A glass syringe stands on this plate, and its drive works underneath. Datum: the syringe axis.

- The glass barrel is 25 mm outside and 20.6 mm inside. Its length varies, so it rests on an O-ring of 21 × 2 mm, to be squeezed by about a fifth.
- A metal sleeve round the glass has a 41 mm flange, 3 mm thick. A flat shelf screwed down on the plate holds it, by M3 screws on a 36 mm square. The glass reaches 2 mm below the flange.
- An 18 mm plunger comes up from below.
- Two 6 mm guide rods with M3 end threads arrive from below, 38 mm toward a thin upright panel, 16 mm either side of centre.
- The panel's face is 60 mm from the axis, with M4 bolts 16 mm either side.
- Side guards, 46 mm apart inside, each take one M3 screw, 45.5 mm toward the panel.

The syringe pulls up with 60 N, 90 N at peak. 150 a year.

The plate lines up syringe, rods and panel, so it is milled from 6061 aluminium, 83 × 46 × 8 mm.

From the top it has stepped seats on one axis. The first is 41.2 mm wide and 3 mm deep, so the sleeve's flange lies flush and the shelf clamps it. The second is 25.2 mm wide and 6.6 mm deep in all: 3 for the flange, 2 for the glass and 1.6 for the O-ring. That squeezes the 2 mm ring by 20 % and takes up the glass's tolerance. Below it, a 19 mm hole passes the plunger and leaves a 1.4 mm ledge under the ring.

From below, two seats 2.5 mm deep hold the rods.

At the 90 N peak each shelf screw carries about 23 N. If the panel bolts took the tilt alone, each would see 90 × 60 / (4 × 2) = 675 N, so they are M4, threaded 7.5 mm deep. The plate is anodised against drips.

The part in CadQuery (millimetres):

```python
"""Pump top."""

import cadquery as cq


def square(pitch):
    return [(x, y) for x in both(pitch / 2) for y in both(pitch / 2)]


def both(value):
    return -value, value


PITCH = {3: 0.5, 4: 0.7}
CORE = {3: 2.5, 4: 3.3}
CLEAR = {3: 3.4}
base_rear = -350
pump_x = -410
shelf_w = 46
pump_screws = square(36)
pump_plate_t = 8
pump_reach, drive_reach = base_rear - pump_x, 22
drive_x = base_rear - drive_reach
drive_offset = drive_x - pump_x
top_bolt_y = 16
pump_bolt_thread = 7.5
rod_d = 6
rod_seat = rod_d + 0.02, 2.5  # diameter, depth
jacket_flange_d = 41
jacket_flange_t = 3
barrel_d = 25
barrel_seat = 2
cushion_h = 1.6
plunger_hole = 19
guard_screw_x, guard_thread = drive_x + 7.5, 5


def tap(places, m, depth):
    """A blind thread, drilled three pitches deeper."""
    thread = places.circle(m / 2).extrude(-depth)
    core = places.circle(CORE[m] / 2).extrude(-(depth + 3 * PITCH[m]))
    return thread.union(core)


seat_play, barrel_pocket = 0.2, jacket_flange_t + barrel_seat + cushion_h
top_rod_holes = [(drive_offset, y) for y in both(16)]

plate = (
    cq.Workplane("XY")
    .box(pump_reach + shelf_w / 2, shelf_w, pump_plate_t, centered=(False, True, False))
    .translate((-shelf_w / 2, 0, 0))
    .edges("|Z")
    .fillet(1)
    .faces(">Z")
    .workplane(origin=(0, 0, 0))
    .pushPoints([(0, 0)])
    .cboreHole(plunger_hole, jacket_flange_d + seat_play, jacket_flange_t)
    .pushPoints([(0, 0)])
    .hole(barrel_d + seat_play, barrel_pocket)
    .pushPoints(pump_screws)
    .hole(3)
    .pushPoints(top_rod_holes)
    .hole(CLEAR[3])
)

rod_seat_d, rod_seat_depth = rod_seat
plate = plate.cut(
    cq.Workplane("XY").pushPoints(top_rod_holes).circle(rod_seat_d / 2).extrude(rod_seat_depth)
)

wall_bolts = cq.Workplane("YZ", origin=(pump_reach, 0, pump_plate_t / 2)).pushPoints(
    [(y, 0) for y in both(top_bolt_y)]
)
plate = plate.cut(tap(wall_bolts, 4, pump_bolt_thread))

for side, y in zip(("XZ", "ZX"), both(shelf_w / 2)):
    guard_tap = cq.Workplane(side, origin=(guard_screw_x - pump_x, y, pump_plate_t / 2))
    plate = plate.cut(tap(guard_tap, 3, guard_thread))

result = plate
```
